If a palletizing robot's turret overruns its full turn, a slide is driven along a tunnel. This part sits on the slide's end and must use up the energy of the crash. There is one for each direction.

- Absorb 7.5 kJ once, while the slide runs on by no more than 60 mm.
- Keep the force under 230 kN; the block round the tunnel is held by screws that shear at 460 kN.
- Datum: the slide's flat end face, with an M10 thread 17 mm deep. The thread's axis stays at least 26 mm from the tunnel's floor, roof and side walls.
- When the stop must begin to act, the tunnel's flat end is 86 mm from the datum.
- It is replaced after a crash, in a greasy, dusty place.
- 120 a year.

Energy over distance sets the force: 7.5 kJ in 55 mm needs a mean of 136 kN. A thin tube that folds up holds its force nearly steady, where a solid buffer's would climb.

I choose 40 mm outside and a 3 mm wall. The section is 349 mm², which yields at 349 x 355 = 124 kN and should start to fold near 180 kN. I estimate a mean of 145 kN, so 8 kJ in 55 mm; a crushed sample must confirm it. The nearest walls stay 6 mm away; the sample must also show that this is room enough for the folds.

It is turned from normalised S355 bar, which is ductile enough to fold. The tube is 86 mm long, so it touches just when it should. A 6 mm floor closes the slide's end and carries an M10 stud, turned in one piece with it. The stud is undercut at its root, so that the floor seats flat. A spent tube unscrews.

The part in build123d (millimetres):

```python
"""Crush tube."""

from build123d import *

EDGE = 0.5
CRUSH_D = 40
CRUSH_WALL = 3
CRUSH_L = 86
CRUSH_FLOOR = 6
CRUSH_STUD = (10, 14)


def turned(*profile, edge=EDGE):
    """A body of revolution about Z through (diameter, z) points, its square outer edges chamfered."""
    points = [Vector(d / 2, z) for d, z in profile]
    turn = sum(a.cross(b).Z for a, b in zip(points, points[1:] + points[:1]))
    path = []
    for before, here, after in zip(points[-1:] + points[:-1], points, points[1:] + points[:1]):
        back, on = before - here, after - here
        outer = edge and here.X > 0 and on.cross(back).Z * turn > 0 and abs(back.dot(on)) < 1e-6 and min(back.length, on.length) > 2.5 * edge
        path += [here + back.normalized() * edge, here + on.normalized() * edge] if outer else [here]
    with BuildPart() as body:
        with BuildSketch(Plane.XZ):
            Polygon(*[(p.X, p.Y) for p in path], align=None)
        revolve(axis=Axis.Z)
    return body.part


(stud, stud_l), bore, neck = CRUSH_STUD, CRUSH_D - 2 * CRUSH_WALL, CRUSH_STUD[0] - 2.2

result = turned((0, -stud_l), (stud - 2, -stud_l), (stud, 1 - stud_l), (stud, -3.5), (neck, -3.5), (neck, 0), (CRUSH_D, 0), (CRUSH_D, CRUSH_L),
              (bore, CRUSH_L), (bore, CRUSH_FLOOR), (0, CRUSH_FLOOR))
```
